On a small aircraft's tail boom, a 16 mm carbon tube, this piece carries a lifting motor with its shaft upright. The motor is 28 mm across and its base 26 mm where it stands, with four M3 threads, 4.6 mm deep, on a 19 mm circle at 45° to the boom; from below, a cap with two M2 screws 10.2 mm either side of the boom's axis closes round the tube, its top face 0.3 mm below that axis. Thrust reaches 15 N upwards and motor torque 0.19 N·m, the motor runs hot, its base may stand up to 20 mm above the boom's axis, and the yearly number is 3,000.

Aluminium spreads the motor's heat and holds small threads. The piece is round like the motor, so it is turned from bar, 28 mm across at the top and tapering to 26 mm at its foot; milling then cuts the saddle and the holes.

The foot stops 0.3 mm above the boom's axis. With the cap, that leaves a 0.6 mm gap, so the screws squeeze the tube before the faces meet. Their M2 threads are 7 mm deep, and full thrust adds only 7.5 N to each.

The mount's top face is 16 mm above the axis. Its M3 x 6 screws go in from below, through 6 mm wells that leave a 2.5 mm plate, so 3.5 mm of each screw engages the motor without reaching its windings. This means the motor is screwed on before the mount is clamped to the boom. A 10 mm bore and two more wells take out weight. Like the screws' wells they open into the saddle, of which a little under half is left to bear on the tube. Thrust pulls on the cap, so the saddle takes only the screws' squeeze and the motor's torque.

The part in CadQuery (millimetres):

```python
"""Rear mount. About the boom's axis. The motor's screws go in from the saddle, and a bore and two more wells lighten it"""

import cadquery as cq

motor_d = 28
motor_pcd = 19
motor_hole_d = 3.2
boom_d = 16
mount_top = 16
mount_foot_d = 26
clamp_gap = 0.3
clamp_x = 10.2
mount_bore = 10
mount_plate = 2.5
mount_well_d = 6
mount_collar = 6
clamp_tap = 7
clamp_drill = 8.3


def drilling(d, depth):
    """A drilled hole, with its point beyond that depth."""
    return (
        cq.Workplane("XZ")
        .polyline([(0, -2), (d / 2, -2), (d / 2, depth), (0, depth + 0.3 * d)])
        .close()
        .revolve(360, (0, 0, 0), (0, 1, 0))
    )


boom = cq.Workplane("XZ").circle(boom_d / 2).extrude(20, both=True)
screw_holes = (
    cq.Workplane("XY")
    .polarArray(motor_pcd / 2, 45, 360, 4)
    .circle(motor_hole_d / 2)
    .extrude(mount_top)
)
screw_wells = (
    cq.Workplane("XY")
    .polarArray(motor_pcd / 2, 45, 360, 4)
    .circle(mount_well_d / 2)
    .extrude(mount_top - mount_plate)
)
bore = cq.Workplane("XY").circle(mount_bore / 2).extrude(mount_top)
side_wells = (
    cq.Workplane("XY")
    .pushPoints([(0, motor_pcd / 2), (0, -motor_pcd / 2)])
    .circle(mount_well_d / 2)
    .extrude(mount_top - mount_plate)
)
clamp_holes = (
    cq.Workplane("XY")
    .pushPoints([(clamp_x, 0), (-clamp_x, 0)])
    .circle(1)
    .extrude(clamp_gap + clamp_tap)
)

mount = (
    cq.Workplane("XZ")
    .polyline([
        (0, clamp_gap),
        (mount_foot_d / 2, clamp_gap),
        (motor_d / 2, mount_top - mount_collar),
        (motor_d / 2, mount_top),
        (0, mount_top),
    ])
    .close()
    .revolve(360, (0, 0, 0), (0, 1, 0))
    .cut(boom)
    .cut(screw_holes)
    .cut(screw_wells)
    .cut(bore)
    .cut(side_wells)
    .cut(clamp_holes)
)
for s in (1, -1):
    mount = mount.cut(drilling(1.6, clamp_drill - 0.48).translate((s * clamp_x, 0, clamp_gap)))

result = mount
```
